A gear wheel for the second step-up stage of a hand-cranked coil winder. It must turn the spindle twice as fast as its own shaft.

- Mate: a 19-tooth steel pinion, module 1, 20° pressure angle, 10 mm wide, at 28.5 mm centres.
- Shaft: an 8.01 mm steel seat, 10 mm long, ending at a 9.95 mm shoulder. It has a straight knurl, except for a 3 mm plain land next to the shoulder. The pinion's teeth begin level with the shoulder.
- The wheel's inner face also runs against the machined side of an iron frame, 0.15 mm behind the shoulder, and locates the shaft endways.
- Room: a coil up to 150 mm across turns from 27 mm outside the shoulder.
- Torque: up to 2.0 N m when the crank is pushed hard. Speed 400 r/min.
- Open to the room, sometimes damp; lightly oiled.
- It is fitted before the shaft enters the frame, and need not come off.
- Make 5,000 a year.

Twice the pinion's 19 teeth is 38, and at module 1 that fits the 28.5 mm centres exactly. The wheel is 40 mm across its tips.

It is hobbed from C45 steel and blackened. Moulded acetal would also stand 400 r/min, but its bore would creep and loosen on the pressed seat. The tooth load is 2.0 / 0.019 = 105 N. Over the 10 mm face that gives about 105 / (10 × 1 × 0.38) = 28 MPa at the root.

I leave it a plain disc, 10 mm wide throughout. It weighs about 85 g, so turning a web would save little. A flat inner face also serves as the thrust face against the frame.

The 8 mm bore is pressed onto the knurled 8.01 mm seat until it meets the shoulder. It needs no hub, key or screw, because the wheel never has to come off. The teeth are thinned by 0.06 mm for running clearance.

The part in build123d (millimetres):

```python
"""Lay wheel."""

from math import acos, cos, degrees, radians, sin, tan
from build123d import *

def polar(r, angle, at=(0, 0)):
    return at[0] + r * cos(radians(angle)), at[1] + r * sin(radians(angle))


MODULE = 1
PRESSURE_ANGLE = 20
CUT_LASH = 0.06
WHEEL_Z = 38
EDGE = 0.5
GEAR_W = 10
WHEEL_BORE = 8


def outline(*corners):
    """A polygon; a corner (x, y, r) is rounded."""
    with BuildSketch() as sketch:
        Polygon(*[c[:2] for c in corners], align=None)
        for x, y, r in (c for c in corners if len(c) == 3):
            fillet(sketch.vertices().sort_by_distance((x, y, 0))[0], r)
    return sketch.sketch


def turned(*corners):
    """An outline of (radius, z) revolved about z."""
    with BuildPart() as part:
        with BuildSketch(Plane.XZ):
            add(outline(*corners))
        revolve(axis=Axis.Z)
    return part.part


def prism(shape, plane, start, end):
    """A sketch extruded between two distances from a plane."""
    with BuildPart() as part:
        with BuildSketch(plane.offset(start)):
            add(shape)
        extrude(amount=end - start)
    return part.part


def teeth(z, lash, module=MODULE, tip=None, point=None, only=None):
    """An involute gear's outline with tooth 0 on +x. Teeth end in a point only if one is given; here they end on the tip circle."""
    pitch = module * z / 2
    base, root, tip = pitch * cos(radians(PRESSURE_ANGLE)), pitch - 1.25 * module, tip or pitch + module
    roll = lambda r: degrees(tan(acos(base / r)) - acos(base / r))
    flank = lambda r, side: polar(r, side * (90 / z - degrees(lash / 2 / pitch) + roll(pitch) - roll(max(r, base))))
    start = max(base, root - 0.1)
    with BuildSketch() as tooth:
        with BuildLine():
            for side in (-1, 1):
                ThreePointArc(*[flank(r, side) for r in (start, (start + tip) / 2, tip)])
            (Polyline if point else ThreePointArc)(flank(tip, -1), (point or tip, 0), flank(tip, 1))
            Polyline(flank(start, 1), flank(root - 0.5, 1), flank(root - 0.5, -1), flank(start, -1))
        make_face()
    with BuildSketch() as gear:
        Circle(root)
        with Locations(*[Rot(0, 0, 360 * k / z) for k in only or range(z)]):
            add(tooth.sketch)
    return gear.sketch


def bored(bore, *outside):
    """A turned piece with a chamfered bore."""
    b, start, end = bore / 2, outside[0][1], outside[-1][1]
    return turned((b, start + EDGE), (b + EDGE, start), *outside, (b + EDGE, end), (b, end - EDGE))


def ring(d, bore, length):
    return bored(bore, (d / 2 - EDGE, 0), (d / 2, EDGE), (d / 2, length - EDGE), (d / 2 - EDGE, length))


def wheel_blank():
    return ring(MODULE * (WHEEL_Z + 2), WHEEL_BORE, GEAR_W)


with BuildPart() as wheel:
    add(wheel_blank())
    add(prism(teeth(WHEEL_Z, CUT_LASH), Plane.XY, 0, GEAR_W), mode=Mode.INTERSECT)

result = wheel.part
```
